Until it is bolted to the hub, each of a wafer tool's two load locks, about 115 kg with its centre of gravity near the cassette's axis, must stand upright on a flat floor on this part; 24 are needed a year. Taking the cassette's axis as datum and the operator's side as front, the lock rests on it through the lower end of its spine, 200 mm wide and 62 to 81 mm ahead, with M6 threads 71.5 mm ahead and 70 mm to either side. Once docked, that end hangs 100 mm above the floor and the part must hang free; side covers leave 233 mm to either side, and a 46 mm vacuum hose drops to the floor 65 mm behind the axis and 125 mm to the left in one lock, to the right in the other.

The spine stands ahead of the centre of gravity, so a foot under the spine alone would let the lock fall backward. The sill is therefore T-shaped. A cross strip 464 mm wide has a foot at each end, up to 150 mm ahead of the axis, and a tongue with two runners reaches 110 mm behind it.

This holds the lock upright, but not against a push. It weighs 1130 N and its roof is 1260 mm above the floor, so about 1130 x 110 / 1260 = 99 N at the roof topples it backward. Until it is bolted to the hub, it may therefore stand on the sill only with a hoist's sling, just taut, on the four eye bolts in its roof.

The tongue is only 180 mm wide. That leaves 12 mm to the vacuum hose on whichever side it falls, so one piece fits both locks.

It is cut by laser from 4.76 mm 304 sheet and bent, with feet and runners folded down 38 mm. The folded runners also stiffen the tongue. Beside the feet the flange is still 24 mm deep, so that it lies on the bending die. Docked, the sill clears the floor by 62 mm. Bare stainless steel has no paint for the floor to scrape off.

CAD program (build123d, mm):

```python
"""Lock sill. The lock stands on it when it is off the hub: on two feet in front, and on two runners that reach behind its centre of gravity."""

from itertools import pairwise
from math import acos, sin, tan
from build123d import *

SHEET = 1.52
CLEAR = {4: 4.5, 5: 5.5, 6: 6.6, 8: 9, 10: 11}
SILL_SCREWS = [(71.5, -70), (71.5, 70)]
SILL_TONGUE = (-110, 90)
Z = Vector(0, 0, 1)
CUT = Mode.SUBTRACT


def rounded(points, r):
    return [(p[0], p[1], r) for p in points]


def inset(points, by, closed=True):
    """The polyline that runs parallel on the left."""
    p = [Vector(q[0], q[1]) for q in points]
    lefts = [Z.cross((b - a).normalized()) for a, b in pairwise(p + p[:1] if closed else p)]
    pairs = pairwise(lefts[-1:] + lefts if closed else lefts[:1] + lefts + lefts[-1:])
    return [tuple(q + (a + b) * (by / (1 + a.dot(b))))[:2] for q, (a, b) in zip(p, pairs)]


def bent_path(points, radii, closed=False):
    """Straights and tangent arcs through corner points; a negative radius is a chamfer of that size."""
    corners = []
    for k, (p, r) in enumerate(zip(points, radii)):
        if not r:
            corners.append((p, None, p))
            continue
        a, b = (points[k - 1] - p).normalized(), (points[(k + 1) % len(points)] - p).normalized()
        half = acos(a.dot(b)) / 2
        if r < 0:
            corners += [(q, None, q) for q in (p - a * r, p - b * r)]
        else:
            corners.append((p + a * (r / tan(half)), p + (a + b).normalized() * (r / sin(half) - r), p + b * (r / tan(half))))
    edges = []
    for this, following in pairwise(corners + corners[:1] if closed else corners):
        if this[1] is not None:
            edges.append(Edge.make_three_point_arc(*this))
        if (following[0] - this[2]).length > 1e-6:
            edges.append(Edge.make_line(this[2], following[0]))
    return Wire(edges)


def outline(points):
    """A closed wire through (u, v) or (u, v, corner radius)."""
    return bent_path([Vector(p[0], p[1]) for p in points], [p[2] if len(p) > 2 else 0 for p in points], closed=True)


def across(axis, at, frame):
    plane = {"x": Plane.YZ.offset(at), "y": Plane.XZ.offset(-at), "z": Plane.XY.offset(at)}[axis]
    plane = Plane(frame * plane.location)
    return plane, -plane.z_dir if axis == "y" else plane.z_dir


def prism(points, start, end, axis="z", mode=Mode.ADD, frame=Location()):
    plane, way = across(axis, start, frame)
    with BuildSketch(plane) as sketch:
        add(Face(outline(points)))
    extrude(sketch.sketch, end - start, dir=way, mode=mode)


def block(x0, x1, y0, y1, z0, z1, mode=Mode.ADD, r=0, frame=Location()):
    prism(rounded([(x0, y0), (x1, y0), (x1, y1), (x0, y1)], r), z0, z1, "z", mode, frame)


def rod(d, start, end, at=((0, 0),), axis="z", mode=Mode.ADD, frame=Location()):
    plane, way = across(axis, start, frame)
    with BuildSketch(plane) as sketch:
        with Locations(*at):
            Circle(d / 2)
    extrude(sketch.sketch, end - start, dir=way, mode=mode)


def drill(d, start, end, at=((0, 0),), axis="z", frame=Location()):
    rod(d, start, end, at, axis, CUT, frame)


def folded(points, start, end, axis="z", t=SHEET, frame=Location()):
    """A strip of sheet on the left of a polyline, bent at an inside radius of one thickness."""
    p = [Vector(*q) for q in points]
    left = [(b - a).cross(c - b).Z > 0 for a, b, c in zip(p, p[1:], p[2:])]
    near = [(*q, r) for q, r in zip(points, [0, *(2 * t if k else t for k in left), 0])]
    far = [(*q, r) for q, r in zip(inset(points, t, closed=False), [0, *(t if k else 2 * t for k in left), 0])]
    prism(near + far[::-1], start, end, axis, frame=frame)


with BuildPart() as part:
    folded([(232, -38), (232, 0), (-232, 0), (-232, -38)], 40, 160, "x", 4.76)
    for x0, x1 in ((40, 105), (150, 160)):
        block(x0, x1, -240, 240, -40, -24, CUT)  # long enough to lie on the die
    end, half = SILL_TONGUE
    folded([(half, -38), (half, 0), (-half, 0), (-half, -38)], end, 28, "x", 4.76)
    block(28, 40, 12 - half, half - 12, -4.76, 0)
    drill(CLEAR[6], -5, 0, SILL_SCREWS)

result = part.part
```
